This part is the pelvis of a 2 kg walking robot and joins five assemblies, each by four M3 screws on a 14 mm circle with an 8 mm hole at its centre. All five lie on one line across the robot: on top a chest column in the middle and a shoulder mount 35 mm to each side, and underneath a hip servo's cradle 35 mm to each side. The column reaches 31 mm ahead of that line. Its screws, with 5.6 mm heads, go in from below on a straight driver, before the hip cradles, whose ends reach to 6 mm from the middle, while the nuts of the other four must be reached with a spanner from behind. One hip at a time carries 15 N, and its two servos can load the joint with 1.27 N m each, one about the fore-and-aft axis and one about the crosswise axis. It is used indoors, and 3,000 are needed a year.

Two levels of screws with spanner room between them suggest a channel that is open at the back. I make it from 2 mm 5052-H32, anodised black, 90 mm long and 29.5 mm high, which leaves 25.5 mm between the flanges. The front wall stands 33.5 mm ahead of the screw line, 2.5 mm ahead of the column. The 15 N bends this wall, and so does the servo that turns about the crosswise axis: 15 x 32.5 + 1,270 = 1,758 N mm over 31 mm³, with its row of holes taken off, is 57 MPa, under half of yield.

The lower flange has a 20 mm window in the middle. The column's screw heads span 14 + 5.6 = 19.6 mm, so they pass it with the driver until the hip cradles cover its sides. Beside the window 26 mm of flange remain; if they took a stalled hip's 1,270 N mm alone, they would see 73 MPa, under half of yield.

At 3,000 a year the blank is laser cut. The flanges are 46 mm deep, too deep and close for a brake's punch, so both are formed over a mandrel. Their rear corners are chamfered by 8 mm and rounded.

CAD program (CadQuery, mm):

```python
"""Waist. The front face lies on z = 0, the length along x, the upper flange at +y."""

import math
import cadquery as cq

T = 2
BEND_R = 2  # inside
BEND_OUT = BEND_R + T
CORNER_R = 2.5
CENTRE_HOLE = 8
BOLT_CIRCLE = 14  # of each pattern's four M3 screws
M3_HOLE = 3.2
WAIST_LENGTH = 90
WAIST_HEIGHT = 29.5
WAIST_DEPTH = 46
WAIST_PITCH = 35
WAIST_SETBACK = 33.5  # from the front face to the patterns in the flanges
WAIST_CHAMFER = 8
DRIVER_WINDOW = 20  # in the middle of the lower flange: the chest column's four screws pass it on a straight driver
UPWARD = (True, True, False)


def bolt_circle():
    return [(BOLT_CIRCLE / 2 * math.cos(a), BOLT_CIRCLE / 2 * math.sin(a)) for a in (math.radians(90 * k) for k in range(4))]


def pattern(x, y):
    """The brackets' common holes about (x, y), each as (x, y, diameter)."""
    return [(x, y, CENTRE_HOLE)] + [(x + u, y + v, M3_HOLE) for u, v in bolt_circle()]


def circles(plane, holes):
    sketch = cq.Workplane(plane)
    for x, y, d in holes:
        sketch = sketch.moveTo(x, y).circle(d / 2)
    return sketch


def channel(length, width, depth):
    """A strip bent twice: the web's outer face lies on z = 0, and the legs rise to depth."""
    inside = (
        cq.Workplane("XY", origin=(0, 0, T))
        .box(length, width - 2 * T, depth, centered=UPWARD)
        .edges("|X and <Z")
        .fillet(BEND_R)
    )
    return (
        cq.Workplane("XY")
        .box(length, width, depth, centered=UPWARD)
        .edges("|X and <Z")
        .fillet(BEND_OUT)
        .cut(inside)
    )


WAIST_STATIONS = (-WAIST_PITCH, 0, WAIST_PITCH)
WAIST_FRONT_HOLES = [hole for x in WAIST_STATIONS for hole in pattern(x, 0)]
WAIST_UPPER_HOLES = [hole for x in WAIST_STATIONS for hole in pattern(x, WAIST_SETBACK)]
WAIST_LOWER_HOLES = pattern(-WAIST_PITCH, WAIST_SETBACK) + [(0, WAIST_SETBACK, DRIVER_WINDOW)] + pattern(WAIST_PITCH, WAIST_SETBACK)


def waist_flange():
    return (
        cq.Workplane("XY")
        .box(WAIST_LENGTH, 2 * WAIST_HEIGHT, WAIST_DEPTH, centered=UPWARD)
        .edges("|Y and >Z")
        .chamfer(WAIST_CHAMFER)
        .edges("|Y and (not <Z)")
        .fillet(2 * CORNER_R)
    )


waist = (
    channel(WAIST_LENGTH, WAIST_HEIGHT, WAIST_DEPTH)
    .intersect(waist_flange())
    .cut(circles("XZ", WAIST_UPPER_HOLES).extrude(-WAIST_HEIGHT))
    .cut(circles("XZ", WAIST_LOWER_HOLES).extrude(WAIST_HEIGHT))
    .cut(circles("XY", WAIST_FRONT_HOLES).extrude(T))
)

result = waist
```
